The power cable of a servo motor arrives parallel to the shaft, while the leads leave the body upward. This part joins the two. Datum: centre of the flat seat on the body, Z up, Y toward the shaft end.

- Seat: bare metal, M3 threads on a 31.8 square, with a 35 × 1.5 O-ring let into it.
- Leads (three of 3.2 mm, two of 1.5) rise from a 16 mm hole at Y −4.5. An earth terminal at Y +10.5, with a 3.2 mm lead of its own, stands 11 mm high.
- Receptacle, MIL size 22, facing +Y: flange 41.3 square, M3 screws on a 31.8 square, 35 × 1.5 O-ring, rear barrel 31.75 × 10. Solder cups reach 15 mm behind its flange, out to radius 9.4; 300 V.
- The metal shell must be earthed through this part.
- IP65, 110 C, pulls on the cable.
- Height at most 84 mm.
- 3,000 a year.

Earthing through the part calls for metal, and a hollow right-angle shape at this volume suits die casting. The A380 elbow comes from two die halves and two slides: one cores the lead room from below, the other the receptacle's bore from the front. Both joint faces are milled and kept free of paint.

The base is 41.5 mm square and 9 thick. The receptacle's centre is 34.5 mm up and its face 27 mm forward, which makes the elbow 55 mm high. The bore is at least 32.1 mm across and 19 deep; it takes the barrel and leaves 5.6 mm of air between the solder cups and the elbow's nearest metal, the step where the bore opens into the lead room.

The two front base screws lie under the head. Their seats are lowered to 7 mm, so that they pass under the bore's wall from the side, and they need a ball-end key. The front O-ring has its groove in the elbow's face.

CAD program (CadQuery, mm):

```python
"""Power elbow."""

import math
import cadquery as cq

STOCK = 0.5                       # left on cast faces that are machined
DRAFT, CORE_DRAFT = 1.5, 3
TAP_DRILL = {2.5: 2.05, 3: 2.5, 4: 3.3, 5: 4.2, 8: 6.8, 10: 8.5}
ELBOW_W = 41.5
ELBOW_CORNER = 4.5
ELBOW_BASE_T = 9
ELBOW_H = 54
COLUMN_HALF = 18
COLUMN_BACK, HEAD_BACK, HEAD_FACE, HEAD_Z, COLUMN_BLEND = -19, 17.5, 27, 34.5, 1
POWER_PITCH, REAR_NOTCH_R, FRONT_NOTCH_R, NOTCH_TOP = 31.8, 4.5, 3.5, 32
NOTCH_SEAT_Z = 7                  # lower than the base's top, so that the front screws pass under the wall of the bore
ELBOW_MARKS, ELBOW_MARK_D = ((-13, 4.5), (13, 4.5)), 2.5      # ejector marks on the base's side
HEAD_TAP = (3, 6, 8.5)
ELBOW_BORE_R, ELBOW_BORE_L, ELBOW_BORE_WALL = 16.05, 19.5, 1.75       # over 5 of air round the solder cups
POWER_RING, POWER_GLAND = (35, 1.5), (2, 1.15)        # bore, cord; width, depth; both joints close metal to metal


def corners(x, y):
    return [(x, y), (-x, y), (-x, -y), (x, -y)]


POWER_SCREWS = corners(POWER_PITCH / 2, POWER_PITCH / 2)
HEAD_PLANE = cq.Plane(origin=(0, HEAD_FACE, HEAD_Z), xDir=(1, 0, 0), normal=(0, 1, 0))


def tapped(size, depth, drilled):
    """A tapped blind hole that runs down from the origin."""
    core = TAP_DRILL[size] / 2
    point = core / math.tan(math.radians(59))
    return (
        cq.Workplane("XZ")
        .polyline([(0, 0), (size / 2, 0), (size / 2, -depth), (core, -depth), (core, -drilled), (0, -drilled - point)])
        .close()
        .revolve(360, (0, 0, 0), (0, 1, 0))
    )


def power_gland():
    """The groove for an O-ring in the head's face."""
    bore = POWER_RING[0] / 2
    return cq.Workplane(HEAD_PLANE).circle(bore + POWER_GLAND[0]).circle(bore).extrude(-POWER_GLAND[1])


def drafted(rear, front, bottom, top, start, length, draft, radius=0, rounded="<X and >Y"):
    """A rectangular side view drawn out along X with draft; the selected corners may be rounded."""
    ends = []
    for x, inset in ((start, 0), (start + length, length * math.tan(math.radians(draft)))):
        end = (
            cq.Sketch()
            .push([((rear + front) / 2, (bottom + top) / 2)])
            .rect(front - rear - 2 * inset, top - bottom - 2 * inset)
            .reset()
        )
        if radius:
            end = end.vertices(rounded).fillet(radius - inset).reset()
        ends.append(end.moved(cq.Location(cq.Vector(0, 0, x))))
    return cq.Workplane("YZ").placeSketch(*ends).loft()


def across(rear, front, bottom, top, half, draft=DRAFT, radius=0, blend=0):
    """A side view drawn out to both sides of the parting at x = 0, with draft."""
    block = drafted(rear, front, bottom, top, 0, half, draft, radius)
    if blend:
        block = block.faces(">X").edges().fillet(blend)
    return block.mirror("YZ", union=True)


def elbow_room():
    """The room for the leads, cored from below"""
    outline = (
        cq.Sketch()
        .rect(2 * COLUMN_HALF - 6, 31)
        .circle(POWER_RING[0] / 2 - 1, mode="i")
        .push(POWER_SCREWS[:2])
        .circle(FRONT_NOTCH_R + 3.5, mode="s")
        .reset()
        .push(POWER_SCREWS[2:])
        .circle(REAR_NOTCH_R + 2.5, mode="s")
        .reset()
    )
    return cq.Workplane("XY", origin=(0, 0, -STOCK)).placeSketch(outline).extrude(ELBOW_H - 3 + STOCK, taper=DRAFT)


def elbow_bore():
    """The room for the receptacle's back, cored from the head's face"""
    return cq.Workplane(obj=cq.Solid.makeCone(
        ELBOW_BORE_R,
        ELBOW_BORE_R + ELBOW_BORE_L * math.tan(math.radians(DRAFT)),
        ELBOW_BORE_L,
        cq.Vector(0, HEAD_FACE + STOCK - ELBOW_BORE_L, HEAD_Z),
        cq.Vector(0, 1, 0),
    ))


def front_notch():
    """Over a front base screw; it runs out upward along the wall of the bore."""
    edge = POWER_PITCH / 2 - FRONT_NOTCH_R
    front = edge + 2 * FRONT_NOTCH_R - 0.4
    wall = cq.Workplane(HEAD_PLANE).circle(ELBOW_BORE_R + ELBOW_BORE_WALL).extrude(-HEAD_FACE)
    return drafted(edge, front, 2, NOTCH_TOP, edge, 10, -CORE_DRAFT, 2, ">Y").cut(wall)


def rear_notch():
    """Over a rear base screw, open to the side and the back."""
    edge = POWER_PITCH / 2 - REAR_NOTCH_R
    return (
        cq.Workplane("XY", origin=(0, 0, 2))
        .polyline([(edge, -25), (edge, -edge), (25, -edge + 0.6), (25, -25)])
        .close()
        .extrude(ELBOW_H)
        .edges(cq.selectors.NearestToPointSelector((edge, -edge, 2 + ELBOW_H / 2)))
        .fillet(4)
    )


def cast_power_elbow():
    half, screw, face = ELBOW_W / 2, POWER_PITCH / 2, HEAD_FACE + STOCK

    base = (
        cq.Workplane("XY", origin=(0, 0, -STOCK))
        .rect(ELBOW_W, ELBOW_W)
        .extrude(ELBOW_BASE_T + 2)
        .edges("|Z")
        .fillet(ELBOW_CORNER)
        .intersect(across(-25, 25, -3, ELBOW_BASE_T + 0.15, half + 1, 0.6))
        .intersect(across(-half - 0.01, half + 0.01, -3, 12, half + 1))
    )
    edge, seat_z = screw - FRONT_NOTCH_R, NOTCH_SEAT_Z + 0.02
    seat = drafted(edge, edge + 12, seat_z, seat_z + 6, edge, 10, -0.6)
    marks = cq.Workplane("YZ", origin=(half, 0, 0)).pushPoints(ELBOW_MARKS).circle(ELBOW_MARK_D / 2).extrude(-0.3)
    base = base.cut(seat).cut(seat.mirror("YZ")).cut(marks)

    head = (
        cq.Workplane("XZ", origin=(0, face, HEAD_Z))
        .rect(ELBOW_W, ELBOW_W)
        .extrude(face - HEAD_BACK + 1)
        .edges("|Y")
        .fillet(ELBOW_CORNER)
        .intersect(across(HEAD_BACK, face + 3, HEAD_Z - half + 0.01, HEAD_Z + half - 0.01, half + 1))
    )

    elbow = across(COLUMN_BACK, HEAD_BACK + 1.5, 4, ELBOW_H, COLUMN_HALF, radius=2, blend=COLUMN_BLEND).union(head)
    # notches for the base screws, open to the sides
    for notch in (rear_notch(), front_notch()):
        elbow = elbow.cut(notch).cut(notch.mirror("YZ"))
    return elbow.union(base).cut(elbow_room()).cut(elbow_bore())


base_screws = cq.Workplane("XY").pushPoints(POWER_SCREWS).circle(3.4 / 2).extrude(ELBOW_BASE_T + 1)
head_hole = tapped(*HEAD_TAP).val()
head_screws = cq.Workplane(HEAD_PLANE).pushPoints(POWER_SCREWS).eachpoint(lambda loc: head_hole.moved(loc), True)

elbow = (
    cast_power_elbow()
    .cut(cq.Workplane("XY").rect(60, 60).extrude(-2))
    .cut(base_screws)
    .cut(cq.Workplane(HEAD_PLANE).rect(60, 60).extrude(2))
    .cut(head_screws)
    .cut(power_gland())
)

result = elbow
```
